Two of these per machine, 800 a year, hold a floor scrubber's front guard out from under its frame, where people step on it. From the middle of the machine and the steering axis, each starts at (190, -45) on the level underside of a plate 287 mm above the floor, and ends at (345, -195) on a level plate 88 mm above it. The load is 1,000 N downward, as much as 440 mm horizontally from the upper end; at that end four bolt heads, 18.5 mm across, stand in two rows 68 mm apart on either side of the arm's direction and must stay within reach of a socket from below.

The two ends are 216 mm apart on plan and 199 in height. An upright post with a beam on it would need another joint, so I run one straight tube between them, 293.5 mm long and leaning 47 degrees.

Box section suits it, because a foot beside the arm twists it as well as bending it. A 40 mm square tube with a 2.5 mm wall has a section modulus of 4,100 mm³. Taken as plain bending, the whole load on one arm gives 1,000 x 440 / 4,100 = 107 MPa, well inside S355.

The bolts also limit the width: 40 mm leaves nearly 5 mm beside each head, and a socket still passes.

Both ends are sawn at the same angle, so they are parallel and sit level on their plates. There are no holes and nothing is handed.

The model, in CadQuery:

```python
"""Front guard arm. A square tube, mitred level at both ends.

The origin is the middle of the upper end, and z runs down along the tube, which leans only once it is in place.
"""

from math import dist, hypot
import cadquery as cq

HEAVY = 10
THICK = 8
FRAME_Z = 305
RAIL = 40
RAIL_WALL = 2.5
FRONT_ARM = ((190, -45), (345, -195))
GUSSET_Z = 80

ARM_REACH, ARM_DROP = dist(*FRONT_ARM), FRAME_Z - THICK - HEAVY - GUSSET_Z - THICK
ARM_LENGTH = hypot(ARM_REACH, ARM_DROP)


def rounded_bar(width, radius, start, end):
    """A square bar with rounded corners, its middle line on the z axis."""
    return (
        cq.Workplane("XY", origin=(0, 0, start))
        .rect(width, width)
        .extrude(end - start)
        .edges("|Z")
        .fillet(radius)
    )


def box_tube(start, end):
    """A length of rail with its middle line on the z axis."""
    outside = rounded_bar(RAIL, 2 * RAIL_WALL, start, end)
    return outside.cut(rounded_bar(RAIL - 2 * RAIL_WALL, RAIL_WALL, start, end))


# The side view between the two mitres, wider than the tube
rise = RAIL * ARM_REACH / ARM_DROP
between_mitres = (
    cq.Workplane("XZ")
    .polyline([(-RAIL, -rise), (RAIL, rise), (RAIL, ARM_LENGTH + rise), (-RAIL, ARM_LENGTH - rise)])
    .close()
    .extrude(RAIL, both=True)
)

result = box_tube(-RAIL, ARM_LENGTH + RAIL).intersect(between_mitres)
```
